Your part joins a robot's swinging arm to its gearbox. Datum: the gearbox's output face, with zero degrees along the arm.

The output has a pilot bore of 50 mm, 8 deep. On an 80 mm circle it has eleven M8 threads, 18 deep, at 30° steps from 105°, and an 8 mm dowel at 75°. The arm begins as a 304 tube, 133 mm outside and 126 inside, whose end stands 14 mm in front of the datum; the joint must be gas-tight and permanent. Inside the tube, two M8 studs, 9.5 long, stand at radius 49, at 0° and 180°. A 6 mm setting pin, parallel to the axis, must pass at radius 76 at 0°. The base plate lies 13 mm behind the datum.

Peak torque is 990 N·m, with 880 N·m of tilting, repeated at every pick. Wet hall. Quantity: 200 a year.

The tube is 304 and the joint permanent, so the flange is 304 too, turned from bar and welded.

A 10 mm web sits on the output face. Each of the eleven screws must pass 990 / (0.040 x 11) = 2.25 kN by friction; the dowel fixes the angle. A 6 mm long pilot, 49.96 mm in diameter, centres the arm.

The web's rim rises as a 133 mm neck to the tube's end. A spigot of 125.9 mm runs 3 mm into the tube and backs the butt seam. Inside, a 120 mm cup leaves room for the screw heads.

The setting pin needs metal at radius 76, so a ring of 155 mm, 6 mm thick, runs round the foot, with an open 6 mm notch. The seam lies 8 mm clear of this ring, which lets the torch in.

Welding pulls the part out of true, so seat, pilot, holes and notch are machined after the tube is on.

The part in FreeCAD (millimetres):

```python
"""Hub flange. z = 0 lies on the gearbox's output face. Seat, pilot, holes and notch are cut once the barrel is welded on."""

import math

import FreeCAD as App
import Part
from FreeCAD import Vector

CLEAR = {4: 4.5, 5: 5.5, 6: 6.6, 8: 9, 10: 11}  # ISO 273 medium
PILOT_PLAY = 0.04  # comes off the pilot
EDGE = 0.5  # usual chamfer
LEAD_IN = 1
ZERO_PIN, ZERO_PIN_R = 6, 76  # a setting pin through the hub ring's notch into the plate holds the arm at a fixed angle while its encoder is zeroed
OUTPUT_PILOT = 50
OUTPUT_PCD = 80
OUTPUT_HOLES = 12
OUTPUT_DOWEL = 8
TUBE_PLAY = 0.1
RING_D, RING_T = 155, 6
HUB_WEB, HUB_PILOT_L, HUB_BORE = 10, 6, 38
HUB_SEAM, HUB_SPIGOT_L, HUB_CUP = 14, 3, 120  # the flange's neck ends at a butt seam, clear of its ring, and its spigot backs the root
BARREL_D = 133
BARREL_NECK = 126
COVER_SCREW_R = 49


def polar(radius, angle):
    return radius * math.cos(math.radians(angle)), radius * math.sin(math.radians(angle))


def ring_of(pcd, count, first=0):
    return [polar(pcd / 2, first + k * 360 / count) for k in range(count)]


*HUB_HOLES, HUB_DOWEL = ring_of(OUTPUT_PCD, OUTPUT_HOLES, 105)
COVER_HOLES = ring_of(2 * COVER_SCREW_R, 2)


def half_section(*corners):
    """Half of a turned section. A corner is (diameter, z) or (diameter, z, chamfer)."""
    points = [Vector(c[0] / 2, 0, c[1]) for c in corners]
    outline = []
    for k, (corner, point) in enumerate(zip(corners, points)):
        neighbours = points[k - 1], points[(k + 1) % len(points)]
        outline += [point + (other - point).normalize() * corner[2] for other in neighbours] if len(corner) > 2 else [point]
    return Part.Face(Part.makePolygon(outline + [outline[0]]))


def zero_notch():
    """In the ring's rim, behind the arm."""
    r = ZERO_PIN / 2
    x1, x2 = ZERO_PIN_R, ZERO_PIN_R + 2 * ZERO_PIN
    return Part.Face(Part.Wire([
        Part.LineSegment(Vector(x1, -r, 0), Vector(x2, -r, 0)).toShape(),
        Part.Arc(Vector(x2, -r, 0), Vector(x2 + r, 0, 0), Vector(x2, r, 0)).toShape(),
        Part.LineSegment(Vector(x2, r, 0), Vector(x1, r, 0)).toShape(),
        Part.Arc(Vector(x1, r, 0), Vector(x1 - r, 0, 0), Vector(x1, -r, 0)).toShape(),
    ]))


pilot, spigot, top = OUTPUT_PILOT - PILOT_PLAY, BARREL_NECK - TUBE_PLAY, HUB_SEAM + HUB_SPIGOT_L


def hole(position, radius):
    return Part.makeCylinder(radius, HUB_PILOT_L + top, Vector(*position, -HUB_PILOT_L))


section = half_section((HUB_BORE, -HUB_PILOT_L, EDGE), (pilot, -HUB_PILOT_L, LEAD_IN), (pilot, 0), (RING_D, 0, EDGE), (RING_D, RING_T, LEAD_IN), (BARREL_D, RING_T), (BARREL_D, HUB_SEAM),
                       (spigot, HUB_SEAM), (spigot, top, EDGE), (HUB_CUP, top, EDGE), (HUB_CUP, HUB_WEB), (HUB_BORE, HUB_WEB))
flange = section.revolve(Vector(0, 0, 0), Vector(0, 0, 1), 360)

cuts = [hole(p, CLEAR[8] / 2) for p in HUB_HOLES]
cuts.append(hole(HUB_DOWEL, OUTPUT_DOWEL / 2))
cuts += [hole(p, 8 / 2) for p in COVER_HOLES]  # M8 for the cover posts
cuts.append(zero_notch().extrude(Vector(0, 0, RING_T)))

result = flange.cut(cuts)
Part.show(result)
```
